A small sensor and a pump, called the sensors below, ride alongside a larger instrument, all three held by one steel band. Something must keep them in their places as the band is drawn tight.

- Datum: the axis of the large instrument, 99 mm in diameter.
- The sensors are 42 mm in diameter and parallel to it, 65 mm to one side, one 44 mm above and one 44 mm below.
- The band is 12.7 mm wide and runs taut round all three.
- A 12 mm hose runs parallel to them, 65 mm to the same side and level with the datum. It must pass without being pinched.
- All three bodies are titanium and must not be scratched. Each sensor weighs 0.7 kg.
- Sea water to 3,800 m; two a year.

Three round bodies in a taut band roll together unless the space between them is filled, so the part takes the shape of that space. Acetal won't scratch or corrode the titanium and keeps its size under pressure.

The outline follows the band, with hollows of 49.5 and 21 mm radius for the instrument and the sensors. Between the instrument and each sensor a neck of 8 mm remains. Left alone, the shape would run out to feather edges wherever band and cylinder meet. I cut these horns off where they are still 5 to 6.5 mm thick, so they don't break in milling or handling.

The hose gets a 14 mm hole, 1 mm clear all round. There are 8.5 mm of material between it and the instrument and 14 mm on the band's side.

At 20 mm the part is wider than the 12.7 mm band, which therefore bears on it over its full width. It's milled from plate, and the hose hole is drilled.

The part in OpenSCAD (millimetres):

```openscad
// Sensor spacer.

$fn = 360;

CTD_D = 99;
CTD_Y = -15;
SENSOR_D = 42;
SENSOR_Y = -80;
SENSOR_RISE = 44;
HOSE_WAY = 14;
SPACER_T = 20;
SENSOR_SPACER_TRIM = [[-14, 70], [-40, 70], [-56, 44], [-78, 30], [-90, 30]];  // from the CTD's axis; it blunts the horns

SENSOR_CIRCLES = [
    [0, 0, CTD_D / 2],
    [SENSOR_Y - CTD_Y, SENSOR_RISE, SENSOR_D / 2],
    [SENSOR_Y - CTD_Y, -SENSOR_RISE, SENSOR_D / 2]
];

module rounds(circles) {
    for (c = circles)
        translate([c[0], c[1]])
            circle(r = c[2]);
}

// The outline that a taut band takes round them.
module wrapped(circles) {
    hull()
        rounds(circles);
}

module trim() {
    last = len(SENSOR_SPACER_TRIM) - 1;
    polygon(concat(
        SENSOR_SPACER_TRIM,
        [for (i = [last:-1:0]) [SENSOR_SPACER_TRIM[i][0], -SENSOR_SPACER_TRIM[i][1]]]
    ));
}

// It fills the band between the CTD, the oxygen sensor and the pump.
module sensor_spacer() {
    linear_extrude(height = SPACER_T)
        difference() {
            intersection() {
                wrapped(SENSOR_CIRCLES);
                trim();
            }
            rounds(SENSOR_CIRCLES);
            translate([SENSOR_Y - CTD_Y, 0])
                circle(d = HOSE_WAY);
        }
}

sensor_spacer();
```
